- 1,200 a year, six per machine.
- Holds one end of a 0.1 mm steel sealing strip, 94 mm wide, flat on top of a linear module.
- Beneath the strip is an end block, 20 mm long, with M4 threads 10 mm from its end and 30 mm either side of the centre line.
- Heads of other screws lie flush in the module's top from 50.5 mm off centre outward; they must stay reachable.
- When the carriage runs into its bumpers, its end passes over this place 5 mm above the module's top.
- The strip pulls with a few newtons only. Dust and chips fall on it.

The passing carriage sets the height. With the strip underneath, a 4 mm bar ends 4.1 mm above the module and leaves 0.9 mm. Nothing may stand above that, so the two M4 screws are countersunk; their heads need 2.2 mm of the thickness.

The bar is 94 mm long, as wide as the strip, so it presses the strip down right to its edges and keeps dust from creeping under them. It stops 3.5 mm short of the neighbouring screw heads. Its 20 mm width matches the end block, which backs it along the middle.

I mill it from 6061-T6 plate with 2 mm corner radii. The underside stays a plain flat face. Both ends of a module take the same piece, because any adjustment for slack can lie in the strip's own holes.

The part in CadQuery (millimetres):

```python
"""Strip clamp."""

import cadquery as cq

CLEARANCE = {2: 2.4, 3: 3.4, 4: 4.5, 5: 5.5, 6: 6.6}
END_BLOCK = 20
CLAMP_SCREW_Y = 30
CLAMP_THICK = 4
STRIP_WIDTH = 94


def countersink(body, points, m):
    """For ISO 10642 heads."""
    return (
        body.faces(">Z")
        .workplane(origin=(0, 0, 0))
        .pushPoints(points)
        .cskHole(CLEARANCE[m], 2.24 * m, 90)
    )


clamp = (
    cq.Workplane("XY")
    .box(END_BLOCK, STRIP_WIDTH, CLAMP_THICK, centered=(True, True, False))
    .edges("|Z")
    .fillet(2)
)
clamp = countersink(clamp, [(0, -CLAMP_SCREW_Y), (0, CLAMP_SCREW_Y)], 4)

result = clamp
```
